In a servo motor the rear ball bearing, 52 × 15, must slide up to 0.25 mm along its seat as the housing warms, without wearing the aluminium shield that carries it; this part lines that seat. Measured from the shield's front face, the shield's bore is 58 and 15 deep, the bearing lies from 2 in front to 13 behind, a wave spring 51 across fills the last 2 mm, and a brake with a 58 bore bears on the same face and needs centring. The load is 200 N radial at up to about 100 °C, and 1,500 are needed a year.

Steel gives the bearing a hard surface to slide on and grows with it. C45 tube is turned, with bore and outside cut in one chucking so that they run true to each other.

The outside is 58.09, a press of 0.09 in the shield. Over 80 K the aluminium outgrows the steel by 58 × 11.4 × 10⁻⁶ × 80 = 0.05, so about 0.04 of grip remains. Pressing in closes the bore by an estimated 0.04 to 0.06. It is therefore turned to 52.08 and ends at 52.02 to 52.04, a sliding fit. Both diameters are held to IT6, because their errors add.

The sleeve is 18 long with a 3 mm wall. Fifteen of that fills the seat. The front 3 mm stands out, turned down to 57.95, and centres the brake. All end edges are chamfered by 0.5 to lead the parts in.

CAD program (OpenSCAD, mm):

```openscad
// Bearing sleeve. z = 0 is its front end, 3 in front of the shield's front face, and z runs rearward into the seat.

$fn = 192;

LEAD_IN = 0.5;
SLEEVE_D = 58;
SLEEVE_L = 18;
SLEEVE_PRESS = 0.09;
SLEEVE_PLAY = 0.08;  // the bore closes when the sleeve is pressed in, and is then a sliding fit for the bearing
SLEEVE_OUT = 3;  // its end stands out as the brake's pilot
SLEEVE_PILOT_PLAY = 0.05;
REAR_BEARING_D = 52;
BRAKE_BORE = SLEEVE_D;

// A bush whose front end is turned down for the brake.
module sleeve_section() {
    a = (REAR_BEARING_D + SLEEVE_PLAY) / 2;
    b = (SLEEVE_D + SLEEVE_PRESS) / 2;
    pilot = (BRAKE_BORE - SLEEVE_PILOT_PLAY) / 2;
    polygon([
        [a + LEAD_IN, 0],
        [pilot - LEAD_IN, 0],
        [pilot, LEAD_IN],
        [pilot, SLEEVE_OUT],
        [b, SLEEVE_OUT + LEAD_IN],
        [b, SLEEVE_L - LEAD_IN],
        [b - LEAD_IN, SLEEVE_L],
        [a + LEAD_IN, SLEEVE_L],
        [a, SLEEVE_L - LEAD_IN],
        [a, LEAD_IN]
    ]);
}

module sleeve() {
    rotate_extrude() sleeve_section();
}

sleeve();
```
